A toy robot is driven by a small swivelling unit under its base. This is the unit's upper housing; a cover closes it from below. Heights are from the floor, on the swivel axis.
- It turns endlessly in a 7.25 mm nylon bore from 18.4 to 22.6 mm, and carries the toy on a nylon collar, 7.9 to 10.3 mm across, at 18.4 mm.
- The base's opening round it is 33.8 mm.
- A 3.8 mm drive shaft comes down the axis. Its bevel gear is 8.7 mm across, with a 5.8 mm hub whose back lies at 14.9 mm and pushes upward.
- A 2 mm axle, 29.9 mm long, lies across at 8 mm. Its ends take side thrust. Tyres of 16.5 mm, 3 mm wide, sit 6.2 mm each side of the middle; the wheels' hubs reach 7.9 mm.
- The axle is laid in from below.
- Push from above: 64 N.
- 100,000 a year, greased.

Laying the axle in from below settles the shape: a cup that ends at the axle's centre line, with half of each bearing in it. Acetal slides well on both the nylon collar and the steel axle, so no bushes are needed.

The cup is 32.6 mm across with 1.2 mm walls. That leaves 0.6 mm to the base's opening and 0.15 mm beyond each end of the axle, whose thrust the wall takes. The roof's inside at 17.2 mm clears the tyres by about 1 mm.

Two blocks under the roof carry the axle just outside the wheel hubs. Under 64 N each takes 32 N on 2 x 1.15 mm: 14 MPa, well within acetal.

A 7 mm journal on top ends at 22.3 mm, short of the bore's end, so the weight stays on the flat roof. It is bored 4 mm for the shaft. A boss inside stops 0.1 mm above the bevel gear's hub and takes its push. Two screw bosses stand fore and aft, between the wheels, and reach 0.8 mm below the rim to locate the cover.

CAD program (CadQuery, mm):

```python
"""Turret."""

import math
import cadquery as cq

THIN_WALL = 1.2             # the cup's wall and roof
DRAFT = 1
SCREW_D = 2.3
PILOT = 1.8
BOSS = 5
RUNNING_BORE = 2.2
TYRE_D = 16
TYRE_WIDTH = 3
TRACK = 12.4                # less than the tyre's diameter, so that a blocked turret always swings
AXLE_Z = TYRE_D / 2
WIRE_D = 3.8
TURRET_D = 32.6
AXLE_LENGTH = TURRET_D - 2 * THIN_WALL - 0.3        # its ends take the side thrust, on the turret's wall
TURRET_TOP = 18.4
JOURNAL_D, JOURNAL_TOP = 7, 22.3
TURRET_SCREWS = [(0, -10.5), (0, 10.5)]
BEVEL_HUB = 6.9
END_FLOAT = 0.2
GATE_ROOM = 0.6             # for the stub of the gate on a hub's end
WHEEL_HUB = (TRACK + TYRE_WIDTH) / 2 + END_FLOAT
AXLE_BEARING = (WHEEL_HUB + GATE_ROOM + 0.15, WHEEL_HUB + GATE_ROOM + 2)


def tan(degrees):
    return math.tan(math.radians(degrees))


def peg(at, diameter, start, end, taper=DRAFT):
    """A round, upright boss or hole: diameter at start, narrowing by taper toward end."""
    length = abs(end - start)
    way = cq.Vector(0, 0, 1 if end > start else -1)
    cone = cq.Solid.makeCone(diameter / 2, diameter / 2 - length * tan(taper), length, cq.Vector(*at, start), way)
    return cq.Workplane(obj=cone)


def pilot(at, start, end):
    """The hole in which a screw forms its thread, with a lead-in."""
    lead_in = peg(at, SCREW_D + 0.5, start - 0.2, start + 0.5, 38)
    return peg(at, PILOT + 0.05, start - 0.2, end, 0.5).union(lead_in)


def axle_bearing(side, start, end, width):
    inner, outer = AXLE_BEARING
    thickness = outer - inner - 0.1
    growth = 2 * (end - start) * tan(0.5)
    return (
        cq.Workplane("XY", origin=(side * (inner + outer) / 2, 0, start))
        .rect(thickness, width)
        .workplane(offset=end - start)
        .rect(thickness + growth, width + growth)
        .loft(ruled=True)
    )


roof = TURRET_TOP - THIN_WALL
cup = (
    peg((0, 0), TURRET_D, AXLE_Z, TURRET_TOP)
    .faces(">Z").edges().fillet(1)
    .cut(peg((0, 0), TURRET_D - 2 * THIN_WALL, AXLE_Z - 0.1, roof))
)

# Journal
cup = (
    cup.union(peg((0, 0), JOURNAL_D, TURRET_TOP, JOURNAL_TOP, 0.5))
    .faces(">Z").edges().chamfer(0.4)
)

cup = cup.union(peg((0, 0), 6.4, AXLE_Z + BEVEL_HUB + 0.1, roof + 0.1, -DRAFT))
for side in (1, -1):
    cup = cup.union(axle_bearing(side, AXLE_Z, roof + 0.1, 11))
for at in TURRET_SCREWS:
    cup = cup.union(peg(at, BOSS, AXLE_Z - 0.8, roof + 0.1, -DRAFT))

axle_way = (
    cq.Workplane("YZ", origin=(0, 0, AXLE_Z))
    .circle(RUNNING_BORE / 2)
    .extrude(AXLE_LENGTH / 2, both=True)
)
cup = cup.cut(peg((0, 0), WIRE_D + 0.2, JOURNAL_TOP, AXLE_Z + 4, -0.3)).cut(axle_way)
for at in TURRET_SCREWS:
    cup = cup.cut(pilot(at, AXLE_Z - 0.8, roof))

result = cup
```
